- Soft rear stop inside a three-rail slide; it also keeps the shut slide from creeping open.
- Measure from the rear end of the fixed rail (x = 0) and its back face (z = 0).
- It sits on a steel tab 1 mm thick and 12.5 mm wide, x = 7 to 8, rising from the web at z = 1 to z = 10.8. No fasteners. A wall behind it has its face at x = 1.
- The middle rail arrives with its web end at x = 12.5, top at z = 4.5. A 10 mm wide tab on that rail should be stopped at x = 21.5, between z = 5 and 10.5.
- The inner rail slides over it: web underside at z = 11.5, side walls 16.5 mm apart. It should be gripped lightly when shut.
- Greasy surroundings; 100,000 a year.

Grease rules out natural rubber, so this is NBR, compression-moulded in one piece.

The foot, from x = 3 to 12, has a slot 11.7 mm wide for the 12.5 mm tab. The 0.8 mm of stretch is all that holds it on. From x = 12 the block continues as a nose, with its underside at z = 5. The middle rail's web runs in beneath with 0.5 mm to spare, and its tab meets the end of the nose at 21.5 mm. The blow therefore goes along the rubber into the steel tab.

For the light grip I make the block 18 mm wide against the 16.5 mm between the inner rail's walls, a squeeze of 0.75 mm a side. A shallow waist takes the width down to 17 mm at mid-length. Corners of 3 mm radius let the rail ride on. The top, at z = 10.8, stays 0.7 mm below the rail's web.

The model, in OpenSCAD:

```openscad
// Bumper.

$fn = 96;

OUTER_T = 1;
PEG_X = 7;
PEG_W = 12.5;
PEG_H = 9.8;
BUMPER_X = 3;
BUMPER_L = 18.5;
BUMPER_W = 18;
BUMPER_R = 3;
BUMPER_WAIST = 0.5;
BUMPER_FOOT_L = 9;
BUMPER_NOSE_Z = 5;
BUMPER_GRIP = 0.8;

eps = 0.01;

module body() {
    translate([BUMPER_X + BUMPER_L / 2, 0])
        offset(r = BUMPER_R)
            square([BUMPER_L - 2 * BUMPER_R, BUMPER_W - 2 * BUMPER_R], center = true);
}

module waist() {
    for (side = [-1, 1])
        translate([BUMPER_X + BUMPER_L / 2, side * (BUMPER_W - BUMPER_WAIST)])
            circle(d = BUMPER_W);
}

module peg_slot() {
    translate([PEG_X + OUTER_T / 2, 0])
        square([OUTER_T, PEG_W - BUMPER_GRIP], center = true);
}

// the nose overhangs the middle rail's web
module web() {
    translate([BUMPER_X + BUMPER_FOOT_L, -BUMPER_W / 2 - eps, 0])
        cube([BUMPER_L, BUMPER_W + 2 * eps, BUMPER_NOSE_Z]);
}

difference() {
    translate([0, 0, OUTER_T])
        linear_extrude(PEG_H)
            difference() {
                body();
                waist();
                peg_slot();
            }
    web();
}
```
